- Covers the open end of a steel tube that carries a foam leg roller on a weight bench, so that no sharp edge meets a leg or hand.
- Datum: the tube's end face, on its axis.
- Tube: 25 mm outside, 1.2 mm wall, sawn end.
- Roller: soft foam, 100 mm outside, its end level with the tube's. The foam's face is flat out to 39 mm radius.
- Must stay in under knocks and rubbing, yet pull out by hand, because the user takes the roller off to move the tube.
- It carries none of the leg's load.
- Skin contact, sweat, indoors.
- 12,000 a year: six for each bench.

A soft push-in cap meets both demands: it grips without glue and comes out by hand. TPE is kind to skin and springs back after each removal.

The head is 42 mm across, so it covers the sawn edge and laps the foam by 8.5 mm all round. It is dished, with a 5 mm rim round a 2.2 mm floor, which keeps the moulding thin.

Below it a hollow stem, 14 mm long and 20.6 mm across, enters the tube's 22.6 mm bore. Four fins, each 1 mm thick, stand out to 23.2 mm and are squeezed by 0.6 mm. Thin fins bend to take up variation in the tube's bore, where a solid plug would jam or drop out.

Injection moulding suits 12,000 a year. The fins are undercut in the direction of draw, so two slides form them.

The model, in OpenSCAD:

```openscad
// Roller cap.

$fn = 96;

ROUND = 25;
LIGHTEST = 1.2;
SQUEEZE = 0.6;  // interference of soft plastics
CAP_D = 42;
PLUG_L = 14;
FIN = 1;
FIN_PITCH = 4;

eps = 0.01;

// A half section of (radius, height), revolved about z.
module turned(points) {
    rotate_extrude() polygon(points);
}

// What a plug grips with, below z = 0: a hollow stem with thin fins
module spigot(w, wall) {
    stem_r = w / 2 - wall - FIN;
    hollow_r = stem_r - 1.5;
    taper = tan(1);

    difference() {
        union() {
            translate([0, 0, -PLUG_L]) cylinder(h = PLUG_L, r = stem_r);
            for (z = [0 : FIN_PITCH : PLUG_L - 2])
                translate([0, 0, -z - FIN])
                    cylinder(h = FIN, r = w / 2 - wall + SQUEEZE / 2);
        }
        translate([0, 0, -PLUG_L - eps])
            cylinder(
                h = PLUG_L + 2 * eps,
                r1 = hollow_r + eps * taper,
                r2 = hollow_r - (PLUG_L + eps) * taper
            );
    }
}

r = CAP_D / 2;

union() {
    turned([[0, 0], [r, 0], [r - 0.1, 4], [r - 1, 5], [r - 3, 5], [r - 4, 2.2], [0, 2.2]]);
    spigot(ROUND, LIGHTEST);
}
```
